Two coils of different phases share each slot of a servo motor's stator. Something must keep them apart and stop wire from reaching the rotor.

Distances run outward from the motor's axis, along the middle of the slot:
- insulating lips, 3.2 mm apart, have their outer faces at 34.15 mm;
- the coils' inner faces meet the middle at 36.2 mm and slope 15° toward the axis on either side;
- a lane 2.7 mm wide stays free between the coils;
- the slot's lining closes the lane at 48.1 mm;
- at the lips the lined slot is 9.3 mm wide.

The stack is 160 mm long, and the part goes in endwise after winding. It sees 230 V between phases and 155 °C. Make 36,000 a year.

One T section does both jobs, and since it is constant, the part is simply sawn from PPS-GF40 profile. Glass-filled PPS is stiff at room temperature, so a long thin piece can be pushed in from the end. Above about 90 °C it loses roughly half of that stiffness, but it melts only at 280 °C, and at 155 °C the wedge merely has to stay put between the lips and the coils.

The head is 8.6 mm wide and laps each insulating lip by 2.7 mm, so no wire can slip through the mouth. Its outer faces slope 15° to lie against both coils.

The web is 2.6 mm thick, 0.1 less than the lane, and runs out to 47.7 mm, 0.4 short of the lining. Its tip is bevelled by 0.5 mm. The length is 170 mm: 5 mm beyond the stack at each end, so the phases stay parted where the coils begin to turn.

The part in FreeCAD (millimetres):

```python
"""Slot wedge."""

import math
import FreeCAD as App
import Part
from FreeCAD import Vector

LEAD_IN = 0.5
STACK_L = 160
SLOTS = 12
SLOT_PITCH = 360 / SLOTS
SHOE_BACK = 33.8  # along a slot
LINER_T = 0.32
LINER_PLAY = 0.03
LANE = 2.7  # between the two coils of a slot: the way of the winder's 2.3 needle, then filled by the wedge's web
WEDGE_W, WEDGE_PLAY, WEDGE_TO, WEDGE_OVER = 8.6, 0.1, 47.7, 5
WEDGE_L = STACK_L + 2 * WEDGE_OVER
COIL_FROM = 35


def slope(degrees):
    return math.tan(math.radians(degrees))


def polar(radius, degrees):
    return radius * math.cos(math.radians(degrees)), radius * math.sin(math.radians(degrees))


def wedge_corners():
    """A T section. Its head laps the liner's lips and bears on both coils, and its web parts their two phases."""
    ridge, web = COIL_FROM / polar(1, SLOT_PITCH / 2)[0], (LANE - WEDGE_PLAY) / 2
    half = [(SHOE_BACK + LINER_PLAY + LINER_T, WEDGE_W / 2), *[(ridge - v * slope(SLOT_PITCH / 2), v) for v in (WEDGE_W / 2, web)],
            (WEDGE_TO - LEAD_IN, web), (WEDGE_TO, web - LEAD_IN)]
    return [*[(u, -v) for u, v in half], *half[::-1]]


points = [Vector(x, y, 0) for x, y in wedge_corners()]
section = Part.Face(Part.makePolygon(points + points[:1]))
wedge = section.extrude(Vector(0, 0, WEDGE_L))

result = wedge
Part.show(result)
```
